On a diver's right hip, a rope leaves its sheath here and runs on to the thigh. Datum: the sheath's axis at mid-height, on the part's back; x toward the rear belt.

- Sheath 5 mm, from above, 14 mm outward. Its ferrule, 8 × 14 mm, starts at mid-height and pushes down with up to 450 N. A separate clamp, 26 × 32 mm, covers its outer half with four 2.9 mm tapping screws.
- Rope 2 mm, leaving below through a ceramic guide 14 mm across and 13.4 long.
- Rear belt: 50 mm webbing round a 7 mm tube on an M5 bolt at x = 78.
- Front belt: 38 mm webbing round a 5 × 60 mm pin at x = -20.
- A 25 mm strap at x = 34 carries the thrust up to the shoulder, round another such pin. It must not press on the diver.
- Sea water; 20 a year.

Sockets, notches and crossing holes in one body suit sintered PA12; milling it would take many set-ups.

The body is 114 × 62 × 12 mm. Half of the ferrule's socket lies in a pad raised by 2 mm and half in the clamp, so the sheath can be laid in from outside. The socket is 14.5 mm long. Its floor, half of which is the clamp's, takes 450 N on 42 mm², or 11 MPa. Below it, an 18 mm boss holds the guide in a 14.2 mm bore.

Notches 52 and 40 mm high let the belts loop their tube and pin in line with the body. The shoulder strap's pin crosses a hollow in the back, 44 mm long and 8 deep, so the loop doesn't press on the diver. The strap pulls 34 mm beside the sheath; the belts take that couple of 15 N m.

Pin holes are 4.92 mm, for a press fit. A slotted lug on top and two ribs across the front notch complete the shape.

The model, in build123d:

```python
"""Right belt stop: the left one mirrored, so the finished part has its rear belt toward -x, against the brief's x; -y is outward and z up."""

import functools
import math
from build123d import *

LEFT = 1
CLEAR = {2.5: 2.9, 3: 3.4, 4: 4.5, 5: 5.5, 6: 6.6, 8: 9}  # clearance holes
ROPE_D = 2
SHEATH_D = 5
TRUMPET_R = 20
TRUMPET_BORE = 2.8
GLUE_GAP = 0.2
BELT_W = 50
FRONT_BELT_W = 38
STOP_SPAN, STOP_T, STOP_H, STOP_BAR, STOP_BOLT, BAR_D = (-26, 88), 12, 62, -20, 78, 5
STOP_PIN_L = 60
STOP_HOLLOW, STOP_LUG = (42, 44, 8), (-8, 28, 9, 6)  # the hollow back's middle, length and depth; the slotted lug's middle, length, height and thickness
HANGER_PIN = (-4, -16)
SHEATH_CLAMP, CLAMP_SCREWS, STOP_RIBS = (26, 32, 6), (17, 18), (-22, -16.5)
FERRULE, GUIDE_D, GUIDE_TURN = (8, 14, 2), 14, 42  # the sheath's end cap with its floor, and the trumpet below it
FERRULE_ROOM = 0.5  # end play in its printed socket, on the unloaded side


def polar(r, angle):
    return r * math.cos(math.radians(angle)), r * math.sin(math.radians(angle))


def corners_of(w, h, x=0, y=0):
    return [(x + i * w / 2, y + j * h / 2) for i in (-1, 1) for j in (-1, 1)]


UPRIGHT = Rot(90, 0, 0)  # z forward, y up


def flare(angle, off=0):
    """The point (r, z) of a trumpet's wall at which the rope has turned so far; off moves it into the wall."""
    inward, along = polar(TRUMPET_R - off, angle)
    return TRUMPET_BORE / 2 + TRUMPET_R - inward, along


BAR_Y = -STOP_T / 2


def hanger_pin(side):
    """It goes in from the rear belt's notch."""
    return Pos(side * (STOP_BOLT - 8), *HANGER_PIN) * Rot(0, -side * 90, 0)


def clamp_face():
    return Pos(0, -STOP_T - 2, 0) * UPRIGHT


def cable_seat():
    """The sheath's way above, the ferrule's socket, the rope's way below; y is up."""
    with BuildPart() as seat:
        Cylinder(FERRULE[0] / 2, FERRULE[1] + FERRULE_ROOM, rotation=(-90, 0, 0), align=(Align.CENTER, Align.CENTER, Align.MIN))
        Cylinder(SHEATH_D / 2 + 0.1, STOP_H, rotation=(-90, 0, 0), align=(Align.CENTER, Align.CENTER, Align.MIN))
        Cylinder(ROPE_D / 2 + 0.6, 2 * STOP_H, rotation=(-90, 0, 0))
    return seat.part


GUIDE_L = flare(GUIDE_TURN)[1]
GUIDE_AT = Pos(0, GUIDE_L - STOP_H / 2, 0) * UPRIGHT  # on the clamp's face: the mouth is flush with the stop's lower edge


@functools.cache
def make_left_belt_stop():
    """Takes the sheath's thrust. The rear belt loops the spacer on a bolt, the front belt a pin, and the hanger a second pin."""
    with BuildPart() as part:
        with BuildSketch(Plane.XZ):
            with Locations((sum(STOP_SPAN) / 2, 0)):
                RectangleRounded(STOP_SPAN[1] - STOP_SPAN[0], STOP_H, 4)
        extrude(amount=STOP_T)
        with BuildSketch(Plane.XZ):
            with Locations((STOP_LUG[0], STOP_H / 2)):
                RectangleRounded(STOP_LUG[1], 2 * STOP_LUG[2], 3)
            with Locations((STOP_LUG[0], STOP_H / 2 + 2.5)):
                RectangleRounded(STOP_LUG[1] - 9, 5, 1, mode=Mode.SUBTRACT)
        extrude(amount=STOP_LUG[3])
        with Locations(clamp_face()):
            Box(*SHEATH_CLAMP[:2], 4, align=(Align.CENTER, Align.CENTER, Align.MAX))
        with Locations((STOP_BOLT - 8, 0, 0)):
            Box(STOP_H, 3 * STOP_T, BELT_W + 2, align=(Align.MIN, Align.CENTER, Align.CENTER), mode=Mode.SUBTRACT)
        with Locations((STOP_BAR + 6, 0, 0)):
            Box(STOP_H, 3 * STOP_T, FRONT_BELT_W + 2, align=(Align.MAX, Align.CENTER, Align.CENTER), mode=Mode.SUBTRACT)
        with Locations(*[(x, -STOP_T - 1, 0) for x in STOP_RIBS]):
            Cylinder(BAR_D / 2, STOP_H - 4)
        with Locations(clamp_face() * GUIDE_AT * Pos(0, 0, GUIDE_L)):
            Cylinder(GUIDE_D / 2 + 2, (STOP_H - SHEATH_CLAMP[1]) / 2 - 0.2, align=(Align.CENTER, Align.CENTER, Align.MAX))
            Hole((GUIDE_D + GLUE_GAP) / 2, GUIDE_L)
        with Locations((STOP_BAR, BAR_Y, -STOP_H / 2)):
            Hole(BAR_D / 2 - 0.04, STOP_PIN_L)
        with Locations((STOP_BOLT, BAR_Y, 0)):
            Hole(CLEAR[5] / 2)
        with Locations((STOP_HOLLOW[0], 0, 0)):
            Box(STOP_HOLLOW[1], 2 * STOP_HOLLOW[2], STOP_H - 12, mode=Mode.SUBTRACT)
        with Locations(hanger_pin(LEFT)):
            Cylinder(BAR_D / 2 - 0.04, STOP_PIN_L, align=(Align.CENTER, Align.CENTER, Align.MIN), mode=Mode.SUBTRACT)
        with Locations(clamp_face()):
            add(cable_seat(), mode=Mode.SUBTRACT)
            with Locations(*corners_of(*CLAMP_SCREWS)):
                Hole(2.3 / 2, 11)
    return part.part


shape = make_left_belt_stop()

with BuildPart() as part:
    add(shape.mirror(Plane.YZ))

result = part.part
```
